Sizes count from the shaft axis and upward from the plate's inner face.

- Upper cover of an air motor; it holds the upper bearing.
- It sits, on a 0.05 mm polyester gasket, on an iron ring, 86 mm outside and 57 mm in bore, centred 3.5 mm off the shaft toward −X. Six M6 cap screws (from 0°) and two 5 mm pins (150°, 270°) lie on a 71 mm circle about that centre.
- 6000 bearing (26 mm outside) from 8.9 to 16.9, with a 0.5 mm shim on it. The rotor's neck below is 12.5 mm.
- A screw cap presses on the shim: M27 × 1, nose 8.6 mm long under a 30 mm foot, with a 25 × 1.5 O-ring in a 25.6 mm relief.
- Vane slot roots, at radius 9, need inlet air from −150° to −20°, supplied at (23, −22), and venting from 50° to 110°, into the exhaust that opens in the ring's bore round 90°. The vanes' corners are cut away, so at the plate each slot is open from radius 9 to 13.5 or more.
- Loads: 7 bar inside, 120 N upward thrust, 0.7 kN radial.
- Hands rest on top.
- 1,000 a year.

The cap's foot lands 16.9 + 0.5 + 8.6 = 26 mm above the inner face, so an 11 mm flange carries a 15 mm boss. The boss is 40 mm across at its root.

Grey iron takes the vanes' rubbing, holds a ground face and casts cheaply in sand. Bearing seat, M27 × 1 thread and O-ring counterbore are cut in one chucking. The seat is 26.01 mm, so the outer ring can slide until the shim takes up the play. Its floor is 0.5 mm short of the bearing.

The bearing goes in through the cap's thread, whose nominal core of 27 − 1.08 = 25.92 mm is 0.08 mm too narrow for it. So the core is bored to 26.1 mm before the thread is cut, which lets the bearing through with 0.1 mm to spare; 6H allows up to 26.15 mm. The model shows the thread as a plain 27 mm bore, with the core's size in a comment.

The counterbore is 28 mm wide and 2.4 mm deep. It leaves a gap of 1.2 mm for the 1.5 mm cord, a squeeze of 20 percent.

Screw counterbores leave 4.5 mm under the heads, and their rims are chamfered 0.4 mm for the hand. Two grooves, 4 mm wide and 2 mm deep, guide the air under the vanes.

The model, in FreeCAD:

```python
"""Dead plate. Upper end plate with the bearing boss; z = 0 is its ground face."""

import math

import FreeCAD as App
import Part
from FreeCAD import Vector

DRAFT = 1.5
STOCK = 2
LEAN = math.tan(math.radians(DRAFT))
LEAD_IN = 0.3                           # chamfer at the mouth of tapped and reamed holes
CAP_THREAD = (27, 1)                    # 6H, drawn as a plain bore; its core is bored to 26.1, so that the bearing passes
RELIEF_W = 2
ARM_TOP = 19.5
MOTOR_D, DRIVE_PLATE_T, BODY_H, DEAD_PLATE_T = 86, 14.5, 36, 11
BORE_D = 57
OFFSET = 3.5
GASKET_T = 0.05
BODY_Z = ARM_TOP + DRIVE_PLATE_T + GASKET_T
DEAD_Z = BODY_Z + BODY_H + GASKET_T
BOLT_CIRCLE = 71
BOLTS = 6
BOLT_GRIP = 4.5
BOLT_HOLE, BOLT_BORE = 6.6, 11
RIM_BREAK = 0.4                         # chamfer round the dead plate's counterbores, where a hand rests
DOWEL_D = 5
DOWEL_PLAY = 0.02
DOWEL_ANGLES = (270, 150)                                         # round and diamond pin
DOWEL_SEAT = (DOWEL_D + DOWEL_PLAY, 6.5, 4.8, 7.2, LEAD_IN)       # in the plates: reamer, its depth, drill, its depth


def polar(length, angle):
    return Vector(length * math.cos(math.radians(angle)), length * math.sin(math.radians(angle)), 0)


PORT_Y = 22
FEED_AT, FEED_D = Vector(23, -PORT_Y, 0), 4     # drilling from the inlet passage to both plates, and the width of their grooves
KIDNEY_R, KIDNEY_DEPTH = 13.5, 2        # grooves in both plates, over the vane slots where the vanes' cut corners leave them open
KIDNEYS = [(-150, -20, FEED_AT), (50, 110, polar(BORE_D / 2 - FEED_D / 2, 95))]  # feed and vent: from and to what angle, and where its branch ends
DEAD_BEARING = (10, 15.1, 26, 8)
SHIM_T = 0.5
SEAT_PLAY = 0.01
SEAT_ROOM = 0.5
DEAD_SEAT_D = DEAD_BEARING[2] + SEAT_PLAY
DEAD_BEARING_Z = 79
DEAD_NECK_D = 12.5
NECK_PLAY = 0.3
TOP_BOSS_D, TOP_BOSS_H, TOP_BOSS_TAPER = 40, 15, 2.5
CAP_Z = DEAD_Z + DEAD_PLATE_T + TOP_BOSS_H
CAP_SEAL_SEAT = (28, 2.4)
CAP_NOSE = CAP_Z - DEAD_BEARING_Z - DEAD_BEARING[3] - SHIM_T


def turned(points, x=0):
    """A half section through (radius, z) or (radius, z, corner radius), revolved about the upright axis at x."""
    corners = [Vector(x + p[0], 0, p[1]) for p in points]
    edges, last = [], corners[0]
    for i in range(1, len(points)):
        corner = corners[i]
        if len(points[i]) == 3:
            r = points[i][2]
            back = (corners[i - 1] - corner).normalize()
            ahead = (corners[(i + 1) % len(corners)] - corner).normalize()
            half = back.getAngle(ahead) / 2
            start = corner + back * (r / math.tan(half))
            end = corner + ahead * (r / math.tan(half))
            middle = corner + (back + ahead).normalize() * (r / math.sin(half) - r)
            edges.append(Part.LineSegment(last, start).toShape())
            edges.append(Part.Arc(start, middle, end).toShape())
            last = end
        else:
            edges.append(Part.LineSegment(last, corner).toShape())
            last = corner
    edges.append(Part.LineSegment(last, corners[0]).toShape())
    return Part.Face(Part.Wire(edges)).revolve(Vector(x, 0, 0), Vector(0, 0, 1), 360)


def blind_hole(d, depth, core, core_depth, lead_in):
    """A drilled hole down from z = 0 with its point; a reamed length of d and the drilled hole below it."""
    r = core / 2
    return turned([(0, 0), (d / 2 + lead_in, 0), (d / 2, -lead_in), (d / 2, -depth), (r, -depth),
                   (r, -core_depth), (0, -core_depth - 0.6 * r)])


BOLT_PLACES = [polar(BOLT_CIRCLE / 2, k * 360 / BOLTS) - Vector(OFFSET, 0, 0) for k in range(BOLTS)]
DOWEL_PLACES = [polar(BOLT_CIRCLE / 2, angle) - Vector(OFFSET, 0, 0) for angle in DOWEL_ANGLES]
DEAD_SHOULDER = DEAD_BEARING_Z - SEAT_ROOM - DEAD_Z
DEAD_MOUTH = CAP_Z - CAP_NOSE - DEAD_Z


def kidney_grooves():
    """In a plate's inner face: one groove leads inlet air under the vanes while they move out, the other vents them as they go back"""
    r = FEED_D / 2
    inner, outer = KIDNEY_R - r, KIDNEY_R + r
    grooves = []
    for start, end, tip in KIDNEYS:
        middle = (start + end) / 2
        kidney = Part.Wire([
            Part.Arc(polar(outer, start), polar(outer, middle), polar(outer, end)).toShape(),
            Part.Arc(polar(outer, end), polar(KIDNEY_R, end) + polar(r, end + 90), polar(inner, end)).toShape(),
            Part.Arc(polar(inner, end), polar(inner, middle), polar(inner, start)).toShape(),
            Part.Arc(polar(inner, start), polar(KIDNEY_R, start) + polar(r, start - 90), polar(outer, start)).toShape(),
        ])
        out = Vector(tip).normalize()
        side = Vector(-out.y, out.x, 0) * r
        foot = out * KIDNEY_R
        branch = Part.Wire([
            Part.LineSegment(foot - side, tip - side).toShape(),
            Part.Arc(tip - side, tip + out * r, tip + side).toShape(),
            Part.LineSegment(tip + side, foot + side).toShape(),
            Part.LineSegment(foot + side, foot - side).toShape(),
        ])
        depth = Vector(0, 0, KIDNEY_DEPTH)
        grooves.append(Part.Face(kidney).extrude(depth).fuse(Part.Face(branch).extrude(depth)).removeSplitter())
    return grooves


def dead_plate_casting():
    """Parted at its inner face."""
    r, boss, top = MOTOR_D / 2, TOP_BOSS_D / 2, DEAD_PLATE_T + TOP_BOSS_H + STOCK
    disc = turned([(0, -STOCK), (r + STOCK * LEAN, -STOCK), (r - DEAD_PLATE_T * LEAN, DEAD_PLATE_T, 4.5), (0, DEAD_PLATE_T)], -OFFSET)
    tower = turned([(0, 1), (boss + 4, 1), (boss + 4, DEAD_PLATE_T), (boss, DEAD_PLATE_T, 3), (boss - TOP_BOSS_TAPER, top, 6.5), (0, top)])
    return disc.fuse(tower).removeSplitter()


top, seat, neck = DEAD_PLATE_T + TOP_BOSS_H, DEAD_SEAT_D / 2, (DEAD_NECK_D + NECK_PLAY) / 2
thread, ring, ring_floor = CAP_THREAD[0] / 2, CAP_SEAL_SEAT[0] / 2, top - CAP_SEAL_SEAT[1]
plate = dead_plate_casting()

# Turned: both faces, a recess that clears the inner ring, the seat for the 6000 bearing, the cap's thread with its relief, the O-ring's counterbore
plate = plate.common(turned([
    (MOTOR_D, 0), (neck, 0), (neck, DEAD_SHOULDER - 1), (seat - 1.5, DEAD_SHOULDER - 1), (seat - 1.5, DEAD_SHOULDER), (seat, DEAD_SHOULDER),
    (seat, DEAD_MOUTH), (thread + 0.15, DEAD_MOUTH), (thread + 0.15, DEAD_MOUTH + RELIEF_W), (thread, DEAD_MOUTH + RELIEF_W),
    (thread, ring_floor - LEAD_IN), (ring, ring_floor), (ring, top - 0.5), (ring + 0.2, top), (MOTOR_D, top)]))

for groove in kidney_grooves():
    plate = plate.cut(groove)

for place in BOLT_PLACES:
    hole = Part.makeCylinder(BOLT_HOLE / 2, DEAD_PLATE_T, place - Vector(0, 0, 1))
    counterbore = Part.makeCylinder(BOLT_BORE / 2, top, place + Vector(0, 0, BOLT_GRIP))
    plate = plate.cut(hole.fuse(counterbore))

# The rims run from the flat top out onto the rounded edge
rims = [e for e in plate.Edges if e.CenterOfMass.z > DEAD_PLATE_T - 1
        and any(all(abs(math.hypot(v.X - p.x, v.Y - p.y) - BOLT_BORE / 2) < 0.01 for v in e.Vertexes) for p in BOLT_PLACES)]
plate = plate.makeChamfer(RIM_BREAK, rims)

dowel_hole = blind_hole(*DOWEL_SEAT).rotated(Vector(0, 0, 0), Vector(1, 0, 0), 180)
for place in DOWEL_PLACES:
    plate = plate.cut(dowel_hole.translated(place))

result = plate.removeSplitter()
Part.show(result)
```
